- The apron that closes the front of a robot mower's rear body, below the fender's edge.
- Datum: the ground, z = 0; x forward from the axle, y from the middle.
- The fender's edge is at z 160. Its outline runs through (177, 0), (173, 60), (154, 119) and (120, 168), and the mirror points.
- The fender offers two screw bosses, faces at z 148, at (136, ±116), for 4.2 mm screws driven from below. Heads are 8 mm across.
- Tyres: 103 mm radius about the axle, which is 103 mm high, from 130 mm outward.
- The chassis behind reaches x 158 near the middle. The apron moves with the fender, 4 mm every way.
- Keep at least 75 mm of ground clearance.
- Takes knocks from stones and branches, also in frost. 12,000 a year.

Stones and branches hit this piece first, so it is moulded in PP, which bends and springs back. Plain PP turns brittle at about 0 °C, so the grade must be an impact copolymer, which stays tough to about -20 °C. The wall is 3.5 mm thick.

It starts 0.8 mm below the fender's edge, follows its outline and draws in toward the bottom, 88 mm above the ground. At the height of the axle its rear edge stands about 7 mm ahead of the tyre, which leaves room for the 4 mm of sway.

The bosses are 60 mm above the lower edge, too far for an ordinary screw. Two hollow towers rise to them, so a 16 mm screw goes up inside and clamps a 3 mm roof.

A wall this wide would flap. A lip turns inward along the bottom, about 9 mm wide in the middle, and ten upright ribs stand behind the wall. The ribs are 1 mm thick at the top and widen downward, so they leave the mould easily.

Where the towers and ribs meet the lip and the wall, a knock could start a crack in a sharp inside corner. These corners are therefore rounded to 0.7 mm.

CAD program (CadQuery, mm):

```python
"""Fender skirt. The black, ribbed apron under the fender's front edge."""

import math
import cadquery as cq

SHELL = 3.5
WALL = 3
RIB_COVE = 0.7  # in the inside corners at the roots of ribs and towers
DRAFT = 1
LEAST_DRAFT = 0.7
CLEAR_D = 4.6
HEAD_ROOM = 10
TAIL_WAIST = [(180, 0, 0), (176, 61, 0), (158, 121, 0), (122, 177, 0), (80, 178, 0), (30, 178, 0), (-30, 178, 0), (-78, 178, 0), (-114, 175, 0), (-141, 131, 0), (-168, 68, 0), (-176, 0, 0)]
SKIRT_SEAM = 160
SKIRT_Z, SKIRT_END, SKIRT_TOWERS, SKIRT_TOWER_Z = 88, 111, [(136, 116)], 148
SKIRT_OPENING = [(163, 0, 0), (159, 60, 200), (146, 100, 6), (121, 102, 8), (119, 132, 4), (60, 132, 0), (-220, 132, 0)]


def slope(length, angle=DRAFT):
    return abs(length) * math.tan(math.radians(angle))


def whole(half):
    """An outline from its left half."""
    left = [p for p in half if p[1] > 0 or p[2] > 0]
    return left + [(x, -y, r) for x, y, r in reversed(left) if y > 0]


def rectangle(x0, x1, half, r=0):
    return [(x1, -half, r), (x1, half, r), (x0, half, r), (x0, -half, r)]


def turns_of(corners):
    """The unit ways into and out of each corner, and the turn between them."""
    spots = [cq.Vector(x, y, 0) for x, y, _ in corners]
    ways = [(b - a).normalized() for a, b in zip(spots, spots[1:] + spots[:1])]
    return [(u, v, math.atan2(u.cross(v).z, u.dot(v))) for u, v in zip(ways[-1:] + ways, ways)]


def grown(corners, grow):
    """Corners (x, y, radius), moved outward."""
    turns = turns_of(corners)
    out = grow * math.copysign(1, sum(turn for _, _, turn in turns))
    return [(x + out * (u.y + v.y) / (1 + u.dot(v)), y - out * (u.x + v.x) / (1 + u.dot(v)), max(r + out * math.copysign(1, turn), 0.5) if r else 0) for (x, y, r), (u, v, turn) in zip(corners, turns)]


def outline(corners, grow=0, z=0):
    """A closed wire through corners (x, y, radius), grown outward."""
    bends = []
    for (x, y, r), (u, v, turn) in zip(grown(corners, grow), turns_of(corners)):
        spot, reach = cq.Vector(x, y, z), r * math.tan(abs(turn) / 2)
        bends.append([spot - u * reach, spot + (v - u).normalized() * (r / math.cos(turn / 2) - r), spot + v * reach] if r else [spot])
    edges = []
    for bend, following in zip(bends, bends[1:] + bends[:1]):
        edges += [cq.Edge.makeThreePointArc(*bend)] if len(bend) > 1 else []
        edges.append(cq.Edge.makeLine(bend[-1], following[0]))
    return cq.Wire.assembleEdges(edges)


def block(corners, root, tip, grow=0, angle=DRAFT):
    """An outline, grown at its root, that narrows toward its tip by the draft."""
    return cq.Solid.makeLoft([outline(corners, grow, root), outline(corners, grow - slope(tip - root, angle), tip)], True)


def peg(x, y, root, tip, d, angle=DRAFT):
    """An upright boss or hole, d across at its tip and wider toward its root."""
    return cq.Solid.makeCone(d / 2 + slope(tip - root, angle), d / 2, tip - root, cq.Vector(x, y, root))


def bore(x, y, start, end, d):
    return cq.Solid.makeCylinder(d / 2, end - start, cq.Vector(x, y, start))


def rib(a, b, root, tip, thickness, angle=LEAST_DRAFT):
    """An upright rib from a to b, so thick at its tip."""
    a, b = cq.Vector(*a), cq.Vector(*b)
    side = (b - a).cross(cq.Vector(0, 0, 1)).normalized() * (thickness / 2)
    return block([(p.x, p.y, 0) for p in (a + side, b + side, b - side, a - side)], root, tip, slope(tip - root, angle), angle)


def lies_in(plane, face):
    return all(abs(plane.toLocalCoords(edge.positionAt(0.4)).z) < 1e-3 for edge in face.Edges())


def inside_corners(shape):
    """The edges in which two faces meet in a sharp, hollow corner."""
    sides = [(edge, face) for face in shape.Faces() for edge in face.Edges()]
    corners = []
    for i, (edge, face) in enumerate(sides):
        for other, neighbour in sides[i + 1:]:
            if edge.isSame(other):
                spot = edge.positionAt(0.5)
                m, n = (f.normalAt(spot).normalized() for f in (face, neighbour))
                # beside a hollow corner there is material, beside an outer one there is none
                if m.cross(n).Length > 0.3 and shape.isInside(spot + (m - n) * 0.05):
                    corners.append(edge)
    return corners


def coved(shape, r):
    return shape.fillet(r, inside_corners(shape))


def on_line(line, t):
    """The point of a style line at station t."""
    k, last = round(t), len(line) - 1
    f = t - k + 0.5
    a, b, c = ((x, y if 0 <= i <= last else -y, z) for i in (k - 1, k, k + 1) for x, y, z in [line[last - abs(last - abs(i))]])
    return cq.Vector(*(p * (1 - f) ** 2 / 2 + q * (0.5 + f * (1 - f)) + r * f * f / 2 for p, q, r in zip(a, b, c)))


def inset(line, by, level):
    """A line drawn in from another in plan, and set level."""
    ring = [(line[1][0], -line[1][1], 0), *line, (line[-2][0], -line[-2][1], 0)]
    ways = [(cq.Vector(b[0], b[1], 0) - cq.Vector(a[0], a[1], 0)).normalized() for a, b in zip(ring, ring[1:])]
    steps = [(u + v) * (by / (1 + u.dot(v))) for u, v in zip(ways, ways[1:])]
    return [(x - s.y, y + s.x, level) for (x, y, _), s in zip(line, steps)]


def blended(*rails):
    """The smooth faces through open rails."""
    loft = cq.Solid.makeLoft([cq.Wire.assembleEdges([rail]) for rail in rails])
    return [face for face in loft.Faces() if len(face.Edges()) == 4]


def skin(lines, out=0):
    """The left half of the solid inside a skin, grown by out. lines: (line, blend);
    the first and the last are level."""
    stations = [k / 4 for k in range(4 * len(lines[0][0]) - 3)]
    grid = [[on_line(line, t) for t in stations] for line, _ in lines]
    way = 1 if grid[-1][0].z > grid[0][0].z else -1

    def moved(k):
        """Line k, set out by the same distance from the strips on both its sides."""
        points = grid[k]
        ends = [cq.Vector(points[1].x, -points[1].y, points[1].z), *points, cq.Vector(points[-2].x, -points[-2].y, points[-2].z)]
        strips = [[(b - a).cross(q - p).normalized() * way for a, b, p, q in zip(ends, ends[2:], grid[j], grid[j + 1])] for j in (max(k - 1, 0), min(k, len(grid) - 2))]
        points = [p + (m + n) * (out / (1 + m.dot(n))) for p, m, n in zip(points, *strips)]
        height = {0: grid[0][0].z, len(grid) - 1: grid[-1][0].z + way * out}.get(k)
        return [cq.Vector(p.x, p.y if 0 < i < len(points) - 1 else 0, p.z if height is None else height) for i, p in enumerate(points)]

    def rail(points):
        speeds = [cq.Vector(0, points[1].y / stations[1], 0), cq.Vector(0, -4 * points[-2].y, 0)]
        return cq.Edge.makeSpline(points, tangents=speeds, parameters=stations, scale=False)

    rows = [moved(k) for k in range(len(grid))]
    legs = [[b - a for a, b in zip(low, high)] for low, high in zip(rows, rows[1:])]
    rim = last = rail(rows[0])
    faces = []
    for points, (_, blend), before, after in zip(rows[1:], lines[1:], legs, legs[1:]):
        reach = [(blend ** -4 + (0.45 * u.Length) ** -4 + (0.45 * v.Length) ** -4) ** -0.25 for u, v in zip(before, after)]
        ins, outs = ([d.normalized() * r for d, r in zip(leg, reach)] for leg in (before, after))
        start, end = rail([p - u for p, u in zip(points, ins)]), rail([p + v for p, v in zip(points, outs)])
        crown = rail([p + (v - u) * 0.25 for p, u, v in zip(points, ins, outs)])
        faces += [cq.Face.makeRuledSurface(last, start), *blended(start, crown, end)]
        last = end
    top = rail(rows[-1])
    faces.append(cq.Face.makeRuledSurface(last, top))
    caps = [cq.Face.makeFromWires(cq.Wire.assembleEdges([half, cq.Edge.makeLine(half.endPoint(), half.startPoint())])) for half in (rim, top)]
    middle = cq.Face.makeFromWires(cq.Wire.assembleEdges([edge for face in faces + caps for edge in face.Edges() if abs(edge.positionAt(0.5).y) < 1e-4]))
    return sewn([*faces, *caps, middle])


def sewn(faces):
    return cq.Solid.makeSolid(cq.Shell.makeShell(faces))


def hollowed(outside, room, rim_z):
    """A half skin less the room in it, which opens at the rim and toward the middle plane."""
    faces = [*outside.Faces(), *room.Faces()]
    for plane in (cq.Plane.named("XY", (0, 0, rim_z)), cq.Plane.named("XZ")):
        (lid,) = [face for face in outside.Faces() if lies_in(plane, face)]
        openings = [face for face in room.Faces() if lies_in(plane, face)]
        faces = [face for face in faces if not lies_in(plane, face)] + list(lid.cut(*openings).Faces())
    return sewn(faces)


def doubled(half):
    """A left half joined to its mirror image."""
    middle = cq.Plane.named("XZ")
    faces = [face for face in half.Faces() if not lies_in(middle, face)]
    return sewn(faces + [face.mirror("XZ") for face in faces])


def shrunk(line, share, x, level):
    """A level line, drawn in toward a point of the middle plane."""
    return [(x + (p[0] - x) * share, p[1] * share, level) for p in line]


def towers_of(places, foot, top):
    """Hollow towers for a screw that is driven from below: their walls, and their bores."""
    walls = [peg(x, y, foot + 1, top, HEAD_ROOM + 3.6, LEAST_DRAFT) for x, y in places]
    return walls, [peg(x, y, foot - 2, top - WALL, HEAD_ROOM - 0.6, LEAST_DRAFT).fuse(bore(x, y, top - WALL - 1, top + 1, CLEAR_D)) for x, y in places]


lines = [(inset(TAIL_WAIST, 1, level=175), 0), (inset(TAIL_WAIST, 4, level=112), 10), (inset(TAIL_WAIST, 8, level=SKIRT_Z), 6), (shrunk(TAIL_WAIST, 0.4, 0, SKIRT_Z), 0)]
above, behind = block(rectangle(-220, 220, 200), 190, SKIRT_SEAM - 0.8), block(rectangle(-220, SKIRT_END + 2, 200), 190, 70, angle=2)
opening = block(whole(SKIRT_OPENING), 96, 80, angle=3)
walls, holes = towers_of(SKIRT_TOWERS, SKIRT_Z, SKIRT_TOWER_Z)
edge = [on_line(TAIL_WAIST, 0.17 + k / 3) for k in range(5)]
ribs = [rib((p.x - 12, p.y, 0), (p.x + 5, p.y, 0), SKIRT_Z - 2, SKIRT_SEAM - 8, 1) for p in edge]

# the towers are left out of the room like the ribs, so that the feet of both are rounded together
room = skin(lines, -SHELL).cut(*ribs, *walls)
shell = coved(hollowed(skin(lines), room, 175), RIB_COVE)

half = cq.Workplane(obj=shell).cut(above).cut(behind).cut(opening)
for hole in holes:
    half = half.cut(cq.Workplane(obj=hole))

result = cq.Workplane(obj=doubled(half.val()))
```
